- Joins a removable landing leg to a drone's arm. It stays on the arm when the leg is off, and must not slip or turn.
- Datum: axis of the horizontal arm tube, 22 mm outside, with a 3 mm hole in its underside on the leg's axis.
- Leg: upright tube, 20 x 1 mm. Its top end stops 16 mm below the datum.
- The leg has a 4.5 mm hole in one wall, 37 mm below the datum, facing the hub along the arm, for an M4 x 25 screw.
- A landing pushes the leg up with 110 N.
- Mud, mist; the leg comes off for every trip.
- 2,000 a year.

Two tubes cross here, so I turn a 28 mm post from 6061 bar, bore it for the leg from below, and bore across it for the arm.

The leg bore is 20.15 mm, 36 mm deep, with 3.9 mm walls and a 1 mm chamfer at its mouth for muddy tubes. It ends in a floor almost 5 mm thick, which passes the 110 N to the arm tube. The cross bore is 22.15 mm, and the post reaches 14 mm above the arm's axis, which leaves 2.9 mm of metal over the tube.

The socket is glued to the arm. A 3 mm spring pin goes up through the floor into the tube's hole and sets its angle. The M4 thread is in the hub side. Its screw passes the hole in the leg and presses the far wall into the bore, which takes out the play and keeps the leg from dropping.

The part in CadQuery (millimetres):

```python
"""Leg socket. The arm passes along x, and the hub lies toward -x."""

import cadquery as cq

TUBE_D = 22
SLIP = 0.15
LEG_D = 20
SOCKET_D, SOCKET_CHAMFER = 28, 1
SOCKET_TOP, SOCKET_BOTTOM, SOCKET_FLOOR = 14, 52, 16  # from the arm's axis
SOCKET_PIN = 3
SOCKET_SCREW = 37


def turned(points):
    """A solid of revolution about z through (radius, z) points."""
    return cq.Workplane("XZ").polyline(points).close().revolve(360, (0, 0), (0, 1))


r, bore, c = SOCKET_D / 2, (LEG_D + SLIP) / 2, SOCKET_CHAMFER
socket = (
    turned([
        (0, -SOCKET_FLOOR),
        (bore, -SOCKET_FLOOR),
        (bore, c - SOCKET_BOTTOM),
        (bore + c, -SOCKET_BOTTOM),
        (r - c, -SOCKET_BOTTOM),
        (r, c - SOCKET_BOTTOM),
        (r, SOCKET_TOP - c),
        (r - c, SOCKET_TOP),
        (0, SOCKET_TOP),
    ])
    .cut(cq.Workplane("YZ").circle((TUBE_D + SLIP) / 2).extrude(SOCKET_D, both=True))
    .cut(cq.Workplane("XY").circle(SOCKET_PIN / 2).extrude(-SOCKET_BOTTOM))
    .cut(cq.Workplane("YZ", origin=(0, 0, -SOCKET_SCREW)).circle(2).extrude(-SOCKET_D))  # M4
)

result = socket
```
